Enamelled copper wire, 0.63 mm thick, is wound under tension through a steel ring. The ring's edges are sharp and would cut the enamel. One of these parts goes on each end of the ring to prevent that.

- Steel ring: 53 mm outside, 40 mm bore, 27 mm long. Its magnetic quality suffers if it is squeezed.
- The wire crosses the end face radially and runs along the bore and the outside, in one layer.
- Room under the wire: at most 0.8 mm on the end face and 1 mm on the bore and outside.
- Flame class UL 94 V-0.
- 100,000 a year, two per ring.

The part has to be thin, smooth and loose on the steel. I mould it in PA6 V0 as a ring-shaped channel with 0.6 mm walls, which stays inside both room limits.

The channel is 6.8 mm wide for a 6.5 mm ring wall. The 0.15 mm on each side keeps it from squeezing the steel. Its outer edges are rounded to 0.6 mm, so the wire bends over plastic and not over a steel corner.

The skirts reach only 2.5 mm along the ring. Between the two caps the taut wire spans 22 mm and stands 0.75 mm off the steel, so a full sleeve isn't needed. With short skirts and no undercut, the cap comes out of a simple two-plate tool.

CAD program (build123d, mm):

```python
"""Core cap."""

from build123d import *

CORE_ID = 40
CORE_OD = 53
CORE_W = 27
CORE_CAP_T = 0.6
CORE_CAP_H = 2.5
CORE_PLAY = 0.15
CORE_R, TROUGH_W = (CORE_OD + CORE_ID) / 4, (CORE_OD - CORE_ID) / 2 + 2 * CORE_PLAY


def core_section(over):
    """The core's section with a layer round it, in the plane of radius and axis."""
    with BuildSketch() as section, Locations((CORE_R, 0)):
        RectangleRounded(TROUGH_W + 2 * over, CORE_W + 2 * over, over)
    return section.sketch


with BuildPart() as part:
    with BuildSketch(Plane.XZ):
        add(core_section(CORE_CAP_T))
        with Locations((CORE_R, 0)):
            Rectangle(TROUGH_W, CORE_W, mode=Mode.SUBTRACT)
        split(bisect_by=Plane.ZX.offset(CORE_W / 2 - CORE_CAP_H))
    revolve()

result = part.part
```
